- Turns with the rotor of a direct-drive quadcopter motor, and holds the propeller.
- Heights are from the motor's mounting face, upward along the axis.
- Two 5 x 11 x 5 mm ball bearings, from 0.5 and from 15.3 mm. The shaft slides in from above.
- A preload spring, 6.8 mm outside, lies on the upper bearing and must be held down at 21.5 mm.
- The rotor's hub, bored 5.00 mm, is pressed on from 22.5 to 27 mm.
- A propeller hub 7.5 mm thick follows, under an M5 x 0.8 lock nut 6.6 mm high.
- At the lower end an M3 x 6 screw clamps a 0.5 mm washer, which bears on the lower inner ring.
- Load: 40 N upward and 0.62 N m, at up to 15,000 rpm.
- Outdoor air, no lubrication but the bearings'.
- 20,000 a year.

At 20,000 a year I head the shaft from wire instead of turning it. The collar is upset from the stock, and the M5 thread is rolled. Stainless 420 resists the weather and can be hardened, after which only the two fits are ground.

The journal is 4.99 mm over its whole length, so it slips through both bearings. The collar, 6.6 mm across and 1 mm thick, has two jobs: its underside holds the spring down, and its top supports the rotor's hub. The propeller nut therefore clamps propeller and hub against the collar, and doesn't load the press fit. That seat is 5.03 mm, for 0.03 mm of interference.

The top stands at 42.5 mm, 1.4 mm past the nut, so the locking ring is fully engaged. The lower end is tapped M3, 7 mm deep, for a screw that enters 5.5 mm. About 1 mm of wall remains round it: 12.5 mm², or 3 MPa under the thrust.

The part in FreeCAD (millimetres):

```python
"""Motor shaft."""

import FreeCAD as App
import Part
from FreeCAD import Vector

BEARING_Z = 0.5
STATOR_H = 15
STATOR_Z = 6.5
TUBE_TOP = STATOR_Z + STATOR_H
BOSS_Z = 22.5
PROP_Z = 27
SHAFT_D, JOURNAL_PLAY, BELL_PRESS, COLLAR_D = 5, 0.01, 0.03, 6.6
SHAFT_FOOT = BEARING_Z  # the screw clamps its washer on the shaft's end, and the washer carries the thrust into the lower inner ring
SHAFT_TOP = 42.5
SHAFT_TAP_L = 7
LEAD_IN = 0.3


def turned(points):
    """The section (radius, z) of a round piece."""
    corners = [Vector(r, 0, z) for r, z in points]
    return Part.Face(Part.makePolygon(corners + corners[:1]))


journal, seat, thread = (SHAFT_D - JOURNAL_PLAY) / 2, (SHAFT_D + BELL_PRESS) / 2, SHAFT_D / 2
section = turned([(0, SHAFT_FOOT), (journal - LEAD_IN, SHAFT_FOOT), (journal, SHAFT_FOOT + LEAD_IN), (journal, TUBE_TOP), (COLLAR_D / 2, TUBE_TOP), (COLLAR_D / 2, BOSS_Z), (seat, BOSS_Z),
                  (seat, PROP_Z), (thread, PROP_Z), (thread, SHAFT_TOP - 2 * LEAD_IN), (thread - 2 * LEAD_IN, SHAFT_TOP), (0, SHAFT_TOP)])
part = section.revolve(Vector(0, 0, 0), Vector(0, 0, 1), 360)
foot = Vector(0, 0, SHAFT_FOOT)
part = part.cut(Part.makeCylinder(3 / 2, SHAFT_TAP_L, foot))
part = part.cut(Part.makeCylinder(2.5 / 2, SHAFT_TAP_L + 2, foot))

result = part.removeSplitter()
Part.show(result)
```
